A motor's power lead runs flat along the top of the housing, under a screwed cover. The cover has a toothed jaw that presses on the lead from above; this part is its counterpart below. Heights are in mm over the housing's flat top.

- Lead: 6.5 across, axis at 5.5. Together the two jaws should press it to 5.5.
- The upper jaw's underside ends at 5.7.
- A spring pin, 2 across, stands 1.4 out of the housing right under the lead, to locate the part.
- The cover's front wall is 1.9 in front of the pin's middle, with an opening for the lead that is 11.6 wide at its foot. The lead's jacket ends 3.9 behind the pin's middle.
- Width free under the cover: 28.
- A 60 N pull on the lead acts toward the front wall.
- Live cores lie just behind: flame class V0.
- Fitted from above, before the lead; 100,000 a year.

A pull on the lead shouldn't rest on a 2 mm pin alone. So the part is a block that stands with 0.05 of play behind the cover's front wall. Its hole is as wide as the pin, so the pin takes the pull first: 60 N on 2 x 1.4 of plastic is 21 MPa, where PA6-GF30 bears some 60 even when warm, and the pin itself shears only above 1000 N. Should the hole give by 0.05, the block leans on the wall.

It is 3.7 long and 13.6 wide, with corners rounded by 0.5, so at the foot about 0.5 of flat face on each side can bear on the wall. A height of 5.3 leaves 0.4 between the jaws, so they close on the jacket and not on each other. PA6-GF30 V0 meets the flame class, and the shape comes from a simple open-and-shut mould with 1° of draft.

The trough across its top has a tooth about 1 long at each end. The teeth sink 0.5 into the jacket, and with the upper jaw's they press it from 6.5 to 5.5. Between them the trough lies 0.5 lower, just touching the jacket, so the pressure stays on the teeth. The four teeth should hold about 100 N, still to be tested.

The pin's hole is 1.5 deep and leaves 0.75 of plastic under the trough.

The part in build123d (millimetres):

```python
"""Clamp plate. The lower jaw of the cord grip. It stands on the housing, held by a spring pin, close behind the cover's front wall.
With the upper jaw's, its teeth press the jacket from 6.5 to 5.5 and should hold about 100 N.
z = 0 is the cover's rim, 0.8 over the housing's top; x runs rearward from the cover's front end, and the pin's middle is at x = 10.2"""

from build123d import *

WALL = 2
MOULD_R = 0.5
SPRING_PIN = 2
SPRING_PIN_X = 71.5
SPRING_PIN_OUT = 1.4
POWER_CABLE = 6.5
BOX_X = 61.3
RECESS = (6.3, 6.7)
GASKET_T = 0.8
CABLE_H = 4.7
JAW, JAW_GAP, JAW_TOOTH, JAW_BITE = (3.8, 13.6), 0.2, 1.1, 0.5
ROOM_FRONT = RECESS[0] + WALL
BASE = (Align.CENTER, Align.CENTER, Align.MIN)


def jaw_opening(way):
    """The trough of the upper (1) or lower (-1) jaw, with a tooth at each end that sinks into the jacket"""
    r, length = POWER_CABLE / 2 + 0.1, JAW[0]
    with BuildPart() as p:
        with BuildSketch(Plane.YZ.offset(ROOM_FRONT)):
            with Locations((0, CABLE_H - way * (JAW_BITE + 0.1))):
                Circle(r)
        extrude(amount=length)
        with BuildSketch(Plane.YZ.offset(ROOM_FRONT + JAW_TOOTH)):
            with Locations((0, CABLE_H - way * JAW_GAP)):
                Circle(r + 0.1)
        extrude(amount=length - 2 * JAW_TOOTH)
    return p.part


with BuildPart() as p:
    with BuildSketch(Plane.XY.offset(-GASKET_T)):
        with Locations((ROOM_FRONT + JAW[0] / 2, 0)):
            RectangleRounded(JAW[0] - 0.1, JAW[1], MOULD_R)
    extrude(amount=GASKET_T + CABLE_H - JAW_GAP, taper=1)
    add(jaw_opening(-1), mode=Mode.SUBTRACT)
    with Locations((SPRING_PIN_X - BOX_X, 0, -GASKET_T)):
        Cylinder(SPRING_PIN / 2, SPRING_PIN_OUT + 0.1, align=BASE, mode=Mode.SUBTRACT)

result = p.part
```
